Rear wall of a rack-mounted pump controller, carrying its connectors; 1,500 a year. Coordinates (x,y,z), mm: forward from the rear, right of centre seen from the front, up from the underside.

- Outer face: x 0; x 45 where y is below −14.
- Case sides 213 apart inside, floor z 1.5, top z 112.5. M3 fixings: sides (18,106.5,24/72), (63,−106.5,24/72); floor (10,15.5,1.5); cover (0,3,102.5). Cover edges rest at z 96.5.
- Cut-outs (y,z): inlet 21×21 (4,30), M3 ±15 vertically; pump 27×68 (−35,51), M3 ±43.5; terminals 33×30 (−70,31); valve 10×6 (27,98); heater 12×6 (95,98); 9-, 9-, 15-way D-subs (−72; 68, 85, 102).
- Switch 27×12 on the step (26,−14,102).
- Fan 80, hub 32, M4 on 71.5 square (61,52).
- Board posts, M3: (−94,7.5), (−57,54), (−97,85).
- 100 N cable pull; 100 N hand on cover; earth bond 0.1 ohm; room air; no 12 mm finger enters.

The connectors sit at two depths with the switch between them, so one sheet is folded into a step. It is 1.5 mm galvanised steel, punched and folded; bare zinc at the joints carries the earth bond. The step runs the full height, 7.5 mm from the pump cut-out, and stiffens the wall against the cable pull.

Side flanges 24 mm deep take the case screws, and their upper ends at z 96.5 bear the cover. A 90 mm wide heel flange ties the lower edge to the floor; without it, that edge would be screwed only at the sides.

Inlet, pump socket and side screws enter tapped collars 2.8 mm deep. That gives 5.6 turns of M3 thread, against 3 in plain sheet.

The fan blows through 36 slots, 24 × 3 mm, too narrow for a finger. The middle stays closed, because the hub blocks it anyway. The slots keep 7.25 mm from the fan stud centres, so the pressed-in studs sit in whole metal.

The model, in CadQuery:

```python
"""Rear wall."""

from math import radians, tan
import cadquery as cq

WIDTH = 216
HEIGHT = 112.5
RECESS, STEP_Y = 45, -14
SHEET = 1.5
FLANGE, RELIEF, SEAM, SCREW_EDGE = 16, 2, 0.2, 10  # flanges inside the chassis
SIDE = WIDTH / 2
INSIDE = SIDE - SHEET
WALL_FLANGE, WALL_SCREW_X, WALL_FLANGE_Z = 24, 18, (3.5, HEIGHT - FLANGE)  # the cover stands on these flanges
HEEL_Y, HEEL_STUD = (-6, 84), (SCREW_EDGE, 15.5)  # a flange ties the middle of the rear wall to the floor
TONGUE_Y = 3  # here the cover is screwed to the rear wall
M3 = 3
M4 = 4
M3_CLEAR = 3.4
M3_SINK = 5.6
STUD_CLEAR = 4
COLLAR = 1.3
FAN_AT = (61, 52)
FAN_PITCH = 71.5
GRILLE_SLOT, GRILLE_PITCH = (24, 3), (26, 4.5)  # the rows leave whole metal round the fan's clinch studs
INLET_AT = (4, 30)
INLET_CUT = (21, 21)
INLET_PITCH = 30
SOCKETS_AT = [(27, 98), (95, 98)]  # valve, heater
VALVE_CUT = (10, 6)
HEATER_CUT = (12, 6)
PUMP_AT = (-35, 51)
PUMP_CUT = (27, 68)
PUMP_PITCH = 87
TERMINAL_AT = (-70, 31)
TERMINAL_CUT = (33, 30)
DSUB_Y, DSUB_Z, DSUB_WAYS = -72, (68, 85, 102), (9, 9, 15)  # serial, pump temperature, remote
DSUB_SHELL, DSUB_JACKS, DSUB_PLAY = {9: 15.9, 15: 24.2}, {9: 25, 15: 33.3}, 1.1  # IEC 60807-3, sockets at half height
SWITCH_AT = (26, 102)
SWITCH_CUT = (27, 12)
NOTCH_Y, NOTCH = -28.5, (3, 2)
SUPERVISOR = ((-103, 3.5), (51, 105.5), [(-94, 7.5), (-57, 54), (-97, 85)])  # (y, z), behind the recess
BEND_IN, BEND_OUT = SHEET, 2 * SHEET  # radii of the folds


def rear(*points):
    """Points (y, z) on the outside of the rear wall, all on the same side of the step."""
    x = RECESS if points[0][0] < STEP_Y else 0
    return cq.Workplane("YZ", origin=(x, 0, 0)).pushPoints(points)


def pattern(at, dy, dz):
    return [(at[0] + y, at[1] + z) for y in sorted({-dy / 2, dy / 2}) for z in sorted({-dz / 2, dz / 2})]


TONGUE_SCREW = (TONGUE_Y, HEIGHT - SCREW_EDGE)
FAN_STUDS = pattern(FAN_AT, FAN_PITCH, FAN_PITCH)
GRILLE = [
    (FAN_AT[0] + i * GRILLE_PITCH[0], FAN_AT[1] + j * GRILLE_PITCH[1])
    for i in (-1, 0, 1)
    for j in range(-7, 8)
    if (abs(j) < 7 if i else abs(j) > 2)
]
INLET_SCREWS, PUMP_SCREWS = pattern(INLET_AT, 0, INLET_PITCH), pattern(PUMP_AT, 0, PUMP_PITCH)
PORT_SCREWS = SUPERVISOR[2]
JACKS = [p for z, ways in zip(DSUB_Z, DSUB_WAYS) for p in pattern((DSUB_Y, z), DSUB_JACKS[ways], 0)]


def block(x, y, z):
    return (
        cq.Workplane()
        .box(*(abs(b - a) for a, b in (x, y, z)))
        .translate((sum(x) / 2, sum(y) / 2, sum(z) / 2))
    )


def dee_corners(ways, grow):
    """A D-sub shell's corners and their radius."""
    x, y = DSUB_SHELL[ways] / 2 + grow, 3.95 + grow
    return [(i * (x + j * y * tan(radians(10))), j * y) for i, j in ((-1, -1), (1, -1), (1, 1), (-1, 1))], 2.5 + grow


def dee(ways, grow=0):
    corners, radius = dee_corners(ways, grow)
    return cq.Sketch().polygon([*corners, corners[0]]).vertices().fillet(radius)


root = INSIDE - 2 * SHEET - 1
wall = (
    cq.Workplane("XY", origin=(0, 0, SHEET))
    .moveTo(WALL_FLANGE, INSIDE)
    .hLineTo(BEND_OUT)
    .tangentArcPoint((-BEND_OUT, -BEND_OUT))
    .vLineTo(STEP_Y + BEND_OUT)
    .tangentArcPoint((BEND_OUT, -BEND_OUT))
    .hLineTo(RECESS - BEND_IN)
    .tangentArcPoint((BEND_IN, -BEND_IN))
    .vLineTo(-INSIDE + BEND_OUT)
    .tangentArcPoint((BEND_OUT, -BEND_OUT))
    .hLineTo(RECESS + WALL_FLANGE)
    .vLine(SHEET)
    .hLineTo(RECESS + SHEET + BEND_IN)
    .tangentArcPoint((-BEND_IN, BEND_IN))
    .vLineTo(STEP_Y + SHEET - BEND_OUT)
    .tangentArcPoint((-BEND_OUT, BEND_OUT))
    .hLineTo(SHEET + BEND_IN)
    .tangentArcPoint((-BEND_IN, BEND_IN))
    .vLineTo(INSIDE - SHEET - BEND_IN)
    .tangentArcPoint((BEND_IN, BEND_IN))
    .hLineTo(WALL_FLANGE)
    .close()
    .extrude(HEIGHT - SHEET)
)

for s, x in ((-1, RECESS), (1, 0)):  # the flanges reach from the chassis' bend to the cover
    for z in ((0, WALL_FLANGE_Z[0]), (WALL_FLANGE_Z[1], HEIGHT)):
        wall = wall.cut(block((x, x + WALL_FLANGE), (s * root, s * SIDE), z))
    wall = wall.union(block((x, x + SHEET), (s * root, s * (INSIDE - SEAM)), (WALL_FLANGE_Z[1] + RELIEF, HEIGHT)))

heel = (
    cq.Workplane("XZ", origin=(0, HEEL_Y[0], 0))
    .moveTo(0, 4 * SHEET)
    .vLineTo(SHEET + BEND_OUT)
    .tangentArcPoint((BEND_OUT, -BEND_OUT))
    .hLineTo(FLANGE)
    .vLine(SHEET)
    .hLineTo(SHEET + BEND_IN)
    .tangentArcPoint((-BEND_IN, BEND_IN))
    .vLineTo(4 * SHEET)
    .close()
    .extrude(HEEL_Y[0] - HEEL_Y[1])
)
heel_stud = cq.Workplane("XY", origin=(0, 0, SHEET)).moveTo(*HEEL_STUD).circle(STUD_CLEAR / 2).extrude(SHEET)
wall = (
    wall.cut(block((0, SHEET), (HEEL_Y[0] - RELIEF, HEEL_Y[1] + RELIEF), (0, 4 * SHEET)))
    .union(heel)
    .cut(heel_stud)
)

for at, size in (
    ((NOTCH_Y, HEIGHT - NOTCH[1] / 2), NOTCH),
    (INLET_AT, INLET_CUT),
    (PUMP_AT, PUMP_CUT),
    (TERMINAL_AT, TERMINAL_CUT),
    (SOCKETS_AT[0], VALVE_CUT),
    (SOCKETS_AT[1], HEATER_CUT),
):
    wall = wall.cut(rear(at).rect(*size).extrude(SHEET))
wall = wall.cut(
    cq.Workplane("XZ", origin=(0, STEP_Y, 0)).center(*SWITCH_AT).rect(*SWITCH_CUT).extrude(-SHEET)
)

for z, ways in zip(DSUB_Z, DSUB_WAYS):
    wall = wall.cut(
        cq.Workplane("YZ", origin=(RECESS, DSUB_Y, z)).placeSketch(dee(ways, DSUB_PLAY)).extrude(SHEET)
    )
wall = (
    wall.cut(rear(*GRILLE).slot2D(*GRILLE_SLOT).extrude(SHEET))
    .cut(rear(*JACKS).circle(M3_CLEAR / 2).extrude(SHEET))
    .cut(rear(*FAN_STUDS).circle(M4 / 2).extrude(SHEET))
)

for x, screws in ((RECESS, PORT_SCREWS), (0, [TONGUE_SCREW])):
    wall = (
        wall.copyWorkplane(cq.Workplane("ZY", origin=(x, 0, 0)))
        .pushPoints([(z, y) for y, z in screws])
        .cskHole(M3_CLEAR, M3_SINK, 90, depth=SHEET)
    )

# Tapped collars, drawn inward.
for screws in (INLET_SCREWS, PUMP_SCREWS):
    wall = wall.union(rear(*screws).circle((M3 + SHEET) / 2).extrude(SHEET + COLLAR))
    wall = wall.cut(rear(*screws).circle(M3 / 2).extrude(SHEET + COLLAR))
for s, x in ((-1, RECESS), (1, 0)):
    screws = [(x + WALL_SCREW_X, z) for z in (24, 72)]
    flange = cq.Workplane("XZ", origin=(0, s * INSIDE, 0)).pushPoints(screws)
    wall = wall.union(flange.circle((M3 + SHEET) / 2).extrude(s * (SHEET + COLLAR)))
    wall = wall.cut(flange.circle(M3 / 2).extrude(s * (SHEET + COLLAR)))

result = wall
```
